- Carries a load port's stage on four rail carriages. 300 a year.
- Datum: the wafer axis; x right, y toward the tool.
- Carriages at x ±36, y −42 and 56: 32 mm wide, steel body 26.7 mm long, four M3 threads each (25 in x, 20 in y, 4 mm deep). The left pair's outer sides set the direction.
- Stage: its flat underside lies 8 mm above the carriages' tops, and must return to its place after service.
- Hung below: a clamp cylinder, four M4 threads at ±13 mm round (0, 46), with a Ø12 rod going up; a drive beam, 30 × 12 mm, centred on (0, −48).
- Switches, 10.5 mm across, pass at (±58.5, 48).
- Thin wires come up at (12.5, 0) and leave to the left.
- Load: 13 kg, and 53 N along y, 54 mm below.

The two neighbours leave exactly 8 mm, so this is an 8 mm plate of 6061-T6 with every screw head sunk into it.

Two shoulders under the left edge, 3 mm wide and 3 mm deep, bear on the left carriages' outer sides. The right carriages then follow without being forced. Two pressed 3 mm pins locate the stage. Seat, shoulders and pin holes are milled in one set-up, so the stage runs square to its rails.

The shoulders push the left edge out to 55 mm, where it would touch a switch, so a round relief takes it back to 53 mm there, 0.25 mm clear. The right edge is at 53 mm throughout.

A window lets the wires through. A channel 8 mm wide and 5 mm deep leads them out under the stage and leaves a 3 mm floor. The clamp's rod passes a Ø13 hole.

The model, in build123d:

```python
"""Saddle. The origin lies on the wafer axis, 24 mm above the carriages' tops; z is up."""

import math
from itertools import product as every
from typing import NamedTuple
from build123d import *

UP, DOWN, FRONT, REAR, LEFT, RIGHT = (Vector(v) for v in ((0, 0, 1), (0, 0, -1), (0, -1, 0), (0, 1, 0), (-1, 0, 0), (1, 0, 0)))
ZERO = Vector(0, 0, 0)
HIGH = (Align.CENTER, Align.CENTER, Align.MAX)
CUT = Mode.SUBTRACT
PITCH = {2.5: 0.45, 3: 0.5, 4: 0.7, 5: 0.8, 6: 1, 8: 1.25, 12: 1.75}
CLEAR = {2.5: 2.9, 3: 3.4, 4: 4.5, 5: 5.5, 6: 6.6, 8: 9}
COUNTERBORE = {3: 6.5, 4: 8, 5: 10, 6: 11, 8: 15}
FLAT_HEAD = 2.24  # ISO 10642: head diameter over thread diameter


def both(half, middle=0):
    return (middle - half, middle + half)


def spots(x, y, z):
    """Every point that these coordinates give; each is one number or several."""
    return [Vector(p) for p in every(*[v if isinstance(v, tuple) else (v,) for v in (x, y, z)])]


def on(points, way=UP, along=None, at=ZERO):
    """A place at each point, with its z along way and its x along along; at is the datum of the points."""
    along = along or (REAR if abs(way.X) > 0.99 else RIGHT - way * way.X)
    return [Plane(at + p, x_dir=along, z_dir=way).location for p in points]


def bore(points, way, d, depth, at=ZERO):
    """Holes into a face that looks along way."""
    with Locations(*on(points, way, at=at)):
        Cylinder(d / 2, depth, align=HIGH, mode=CUT)


def blind_thread(points, way, m, depth, at=ZERO):
    """Tapped holes, drilled three pitches deeper than their thread."""
    bore(points, way, m, depth, at)
    bore(points, way, round(m - PITCH[m], 1), depth + 3 * PITCH[m], at)


class Screws(NamedTuple):
    """A pattern of screws. The points lie in the joint face, way points to the heads, grip is what they clamp, sink the counterbore."""

    kind: str
    m: float
    length: float
    points: list
    way: Vector
    grip: float
    sink: float = 0

    def heads(self, sunk=0):
        return [p + self.way * (self.grip - sunk) for p in self.points]

    def clear(self, at=ZERO):
        bore(self.heads(), self.way, CLEAR[self.m], self.grip, at)
        if self.sink:
            bore(self.heads(), self.way, COUNTERBORE[self.m], self.sink, at)
        if self.kind == "Flat":
            with Locations(*on(self.heads(), self.way, at=at)):
                Cone(self.m / 2, FLAT_HEAD * self.m / 2, (FLAT_HEAD - 1) * self.m / 2, align=HIGH, mode=CUT)

    def tap(self, at=ZERO, through=0):
        if through:
            bore(self.points, self.way, self.m, through, at)
        else:
            blind_thread(self.points, self.way, self.m, math.ceil(2 * (self.length - self.grip + self.sink + 1.5 * PITCH[self.m])) / 2, at)


class Guide(NamedTuple):
    """Catalogue sizes of a profile rail and its carriage."""

    rail_w: float
    rail_h: float
    waist: float
    pitch: float
    m: float
    sink: float
    height: float
    gap: float
    width: float
    length: float
    block: float
    holes_along: float
    holes_across: float
    deep: float

    def holes(self, centres, along, across):
        return [c + along * a + across * b for c in centres for a in both(self.holes_along / 2) for b in both(self.holes_across / 2)]


MINI_15 = Guide(15, 10, 12.6, 40, 3, 4.5, 16, 4, 32, 42.1, 26.7, 20, 25, 4)
RAIL_PIN_D = 3
RAIL_PIN_TIGHT = RAIL_PIN_D - 0.02
LOAD_Z = 900
DOCKED_Y = 166
DOCK_STROKE = 70
WAFER = Vector(0, -DOCKED_Y - DOCK_STROKE, LOAD_Z)  # wafer axis in the load plane, undocked
BASE = Vector(0, 0, 860)  # top of the plate that carries the rails
DOCK_RAIL_X = 36
DOCK_CARRIAGE_Y = (-278, -180)
DOCK_MOTOR = Vector(0, -310, -38)
STAGE_TOP = -4
STAGE_T = 12
STAGE_UNDER = STAGE_TOP - STAGE_T
SADDLE_W, SADDLE_Y, SADDLE_T = 106, (-58, 72), 8  # the plate on the dock carriages
SADDLE_UNDER = STAGE_UNDER - SADDLE_T
SHOULDER_X, SHOULDER_W, SHOULDER_H = -DOCK_RAIL_X - MINI_15.width / 2, 3, 3  # two shoulders under it bear on the outer sides of the left carriages
SHOULDER_Y, SADDLE_RELIEF_R = ((-55, -29), (55, 69)), 7
DOCK_BEAM_T = 12
DOCK_NUT = Vector(0, -54, BASE.Z + DOCK_MOTOR.Z - LOAD_Z)
DOCK_BEAM_FOOT = DOCK_NUT.Z - 27
CLAMP_Y = 46
CLAMP_HOLES = 26
CLAMP_ROD = 12
STUD_SPOTS = spots(both(58.5), 48, 0)
SADDLE_SCREWS = Screws("Cap", 3, 8, MINI_15.holes(spots(both(DOCK_RAIL_X), tuple(y - WAFER.Y for y in DOCK_CARRIAGE_Y), SADDLE_UNDER), REAR, RIGHT), UP, SADDLE_T, 3.5)
DOCK_BEAM_SCREWS = Screws("Cap", 4, 12, spots(both(9), DOCK_NUT.Y + DOCK_BEAM_T / 2, SADDLE_UNDER), UP, SADDLE_T, 4.5)
CLAMP_SCREWS = Screws("Cap", 4, 10, spots(both(CLAMP_HOLES / 2), both(CLAMP_HOLES / 2, CLAMP_Y), SADDLE_UNDER), UP, SADDLE_T, 4.5)
STAGE_SCREWS = Screws("Flat", 5, 20, spots(both(DOCK_RAIL_X), (-14, 28), STAGE_UNDER), UP, STAGE_T)
STAGE_PINS = spots(both(DOCK_RAIL_X), 14, STAGE_UNDER)  # locate the stage on the saddle
CONDUIT_AT = Vector(12.5, 0, DOCK_BEAM_FOOT)
CONDUIT_D = 10


def level(z):
    return Plane.XY.offset(z)


def span(u, v, r=0, mode=Mode.ADD):
    """A rectangle between two pairs of coordinates, in the sketch being drawn."""
    with Locations((sum(u) / 2, sum(v) / 2)):
        if r:
            RectangleRounded(abs(u[1] - u[0]), abs(v[1] - v[0]), r, mode=mode)
        else:
            Rectangle(abs(u[1] - u[0]), abs(v[1] - v[0]), mode=mode)


def block(x, y, z, mode=Mode.ADD):
    with Locations((sum(x) / 2, sum(y) / 2, sum(z) / 2)):
        Box(abs(x[1] - x[0]), abs(y[1] - y[0]), abs(z[1] - z[0]), mode=mode)


left = SHOULDER_X - SHOULDER_W
with BuildPart() as saddle:
    with BuildSketch(level(SADDLE_UNDER)):
        span((left, SADDLE_W / 2), SADDLE_Y, 3)
        with Locations((0, CLAMP_Y)):
            Circle((CLAMP_ROD + 1) / 2, mode=CUT)
        with Locations((-SADDLE_W / 2 - SADDLE_RELIEF_R, STUD_SPOTS[0].Y)):  # passes the left switch
            Circle(SADDLE_RELIEF_R, mode=CUT)
        span((-8, CONDUIT_AT.X + CONDUIT_D / 2), both(6), 4, CUT)  # the stage's cable comes up here
    extrude(amount=SADDLE_T)
    for y in SHOULDER_Y:
        block((left, SHOULDER_X), y, (SADDLE_UNDER - SHOULDER_H, SADDLE_UNDER))
    block((left, 0), both(4), (STAGE_UNDER - 5, STAGE_UNDER), CUT)  # cable channel
    for screws in (SADDLE_SCREWS, DOCK_BEAM_SCREWS, CLAMP_SCREWS):
        screws.clear()
    STAGE_SCREWS.tap(through=SADDLE_T)
    bore(STAGE_PINS, UP, RAIL_PIN_TIGHT, SADDLE_T)

result = saddle.part
```
